- Heavy units in a 19-inch rack would overload their front screws, so a pair of these supports carries each of five units from below.
- Datum: the inner face of the rack's posts, at the level of the unit's underside.
- The steel posts at front and back stand 670 mm apart. Up to 50 mm of each front post's inner face is free for this part, and up to 30 mm of each back post's, where the rear panel and its tabs take the rest.
- The posts' inner faces are 500 mm apart across the rack, and the units' bodies are 440 mm wide, centred. Each unit should rest on about 10 mm at either side.
- Units slide in from the front.
- Upright bars for cable looms are attached to the inner edges of four of these supports.
- Load: the heaviest unit is 32 kg and 520 mm deep, so one support takes 157 N.
- Dry air, indoors. The need is 400 a year.

Each unit leaves (500 - 440)/2 = 30 mm to the posts. A shelf 40 mm wide bridges that and gives it the 10 mm it needs to rest on. An upright leg stiffens the shelf and lies flat on the posts. Together they make a plain angle, 40 x 40 x 3 mm, which is a stock section.

Bending is slight. With all 157 N at mid-span, the moment is 157 x 670/4 = 26 N m. On a section modulus of about 1,240 mm³ that gives 21 MPa, against 235 for S235.

The length is 720 mm, so 25 mm lap onto each post for welding. The shelf is smooth from end to end, and a unit slides in without catching.

It is sawn square and has no holes. Turned end for end, it fits the other side of the rack. Steel welds to the frame, and the two are powder coated together.

CAD program (CadQuery, mm):

```python
"""Rack runner. y = 0 is the posts' inner face. The unit's underside, the datum's level, is the shelf's top at z = RUNNER_T."""

import cadquery as cq

RUNNER_L = 720
RUNNER_LEG = 40
RUNNER_T = 3

result = (
    cq.Workplane("YZ")
    .polyline([(0, 0), (RUNNER_LEG, 0), (RUNNER_LEG, RUNNER_T), (RUNNER_T, RUNNER_T), (RUNNER_T, RUNNER_LEG), (0, RUNNER_LEG)])
    .close()
    .extrude(RUNNER_L / 2, both=True)
)
```
